A fan in a misting robot may breathe only through the grille in the removable roof above it, and never the foggy air inside the housing. The fan's frame is 60 mm square with a 57 mm bore; four screw heads, 6.6 mm across and 2.9 high, stand on it at the corners of a 50 mm square. The grille's slots lie within a 57 mm circle. When the roof is on, its flat underside is 4 mm above the frame, give or take moulding scatter, and it may sit a little to one side. Toward the robot's middle the flat ends 28.7 mm from the fan's axis, where the underside curves up into the outlet's collar. Dealers lift the roof off for service. One goes into each of 1,200 robots a year.

The roof comes down blind on the fan, so the seal has to find its own fit. A 6 mm pad of closed-cell foam is squeezed by a third in the 4 mm gap, enough to take up scatter in height with a light push. It is self-adhesive and stays on the roof when that is lifted.

I make it 76 mm square, 8 mm larger than the frame on every side, so its outer edge stays clear of the frame. How far the roof may sit off centre is set by the screw heads, at 1.2 mm, and next by the bore: the frame is only 1.5 mm wide at the middle of each side, and a greater shift opens a gap there. Toward the collar the foam's margin hangs free, but at the frame's edge the roof is only 0.2 mm higher, so the foam is still squeezed by 30% there. The 57 mm bore matches the fan's and leaves every slot of the grille open.

The screw heads would hold the foam off the frame, so four 9 mm holes let them stand inside it, with 1.2 mm round each head. Holes of 7 mm would leave only 0.2 mm: if the roof sat further off than that, the foam would land on the heads and fog could get in. Between each hole and the bore 2.4 mm of foam remains, which keeps the ring closed. A steel-rule die cuts outline and holes in one stroke.

The model, in OpenSCAD:

```openscad
// Fan gasket. Seals the fan to the grille in the roof, so that no fog is drawn through the housing; squeezed by a third.

$fn = 96;

FAN_SIZE = 60;
FAN_HOLES = 25;
FAN_GASKET = 76;
FAN_GASKET_R = 8;
FAN_GASKET_T = 6;
FAN_BORE = FAN_SIZE - 3;
FAN_HEAD_ROOM = 9;
SIDES = [1, -1];
eps = 0.01;

module plate(width, height, radius) {
    offset(r = radius)
        square([width - 2 * radius, height - 2 * radius], center = true);
}

// Holes along z, right through.
module through(d, points) {
    for (p = points)
        translate([p[0], p[1], -eps])
            cylinder(d = d, h = FAN_GASKET_T + 2 * eps);
}

FAN_BOSSES = [for (sx = SIDES, sy = SIDES) [sx * FAN_HOLES, sy * FAN_HOLES]];

difference() {
    linear_extrude(FAN_GASKET_T)
        plate(FAN_GASKET, FAN_GASKET, FAN_GASKET_R);
    through(FAN_BORE, [[0, 0]]);
    through(FAN_HEAD_ROOM, FAN_BOSSES);
}
```
